This shell covers the mains connection of a wall lamp and carries the lamp's adjustable arm; 10,000 are needed a year for dry rooms. Measured from its lower rim, the arm's M10x1 end, with two upright flats 8.5 mm apart, passes through the middle of the front at 86 mm, and an M4 stud at 57.5 mm. The front's outer face lies 52 mm from the wall. A 7 mm knob on the stud presses on it with about 90 N and so holds the rear rim to the wall. Inside, a bracket 53.6 mm wide must fit between the sides, and a stiffening plate 25 mm wide lies flat behind the front, from 7.3 to 114.2 mm. A separate 0.8 mm plate on its upper end closes the top flush. A hand on the lamp loads the wall joint with up to 3.3 N m. The wall unit may be 140 mm high, switch included, and 65 mm wide.

The shell needs a flat front, two sides and an open back, so I bend it as a U from 0.8 mm DC01 in a progressive die and powder coat it. The height is 115 mm: the stiffening plate and its cover end there, and the stud comes out at mid height, with an equal lever up and down. There the hand's moment pulls 3.3/0.0575 = 57 N, less than the knob's 90 N.

At 56 mm wide, the sides clear the bracket by 0.4 mm each. Sideways the pull is 3.3/0.028 = 118 N, so the rim may lift a little; even the full 65 mm would leave 102 N. I accept that.

Corners of 14 mm radius leave 28 mm of flat front for the 25 mm plate. The arm's hole is 10.3 mm with flats 8.8 mm apart, so the arm can't turn. The stud's hole is 5 mm, which the knob covers.

The model, in OpenSCAD:

```openscad
// Housing.

$fn = 96;

HOUSING_H = 115;
HOUSING_D = 52;
HOUSING_W = 56;
CORNER_R = 14;
SHEET = 0.8;
ARM_Z = 86;
KNOB_Z = HOUSING_H / 2;
M10_HOLE = 10.3;  // for the M10x1 lamp thread
FLATS_HOLE = 8.8;
STUD_HOLE = 5;
EPS = 0.01;

// The housing's outline from above, drawn in at the sides and the front,
// and let out at the open back.
module plan(inset) {
    hull() {
        translate([-inset, -HOUSING_W / 2 + inset])
            square([HOUSING_D - CORNER_R + inset, HOUSING_W - 2 * inset]);
        for (side = [-1, 1])
            translate([HOUSING_D - CORNER_R, side * (HOUSING_W / 2 - CORNER_R)])
                circle(r = CORNER_R - inset);
    }
}

// For a ferrule's thread with its two flats.
module keyed_hole() {
    intersection() {
        circle(d = M10_HOLE);
        square([FLATS_HOLE, M10_HOLE + 1], center = true);
    }
}

// For the arm and the stud.
module front_holes() {
    translate([HOUSING_D - SHEET - EPS, 0, 0])
        rotate([90, 0, 90])
            linear_extrude(SHEET + 2 * EPS) {
                translate([0, ARM_Z]) keyed_hole();
                translate([0, KNOB_Z]) circle(d = STUD_HOLE);
            }
}

module housing() {
    difference() {
        linear_extrude(HOUSING_H)
            difference() {
                plan(0);
                plan(SHEET);
            }
        front_holes();
    }
}

housing();
```
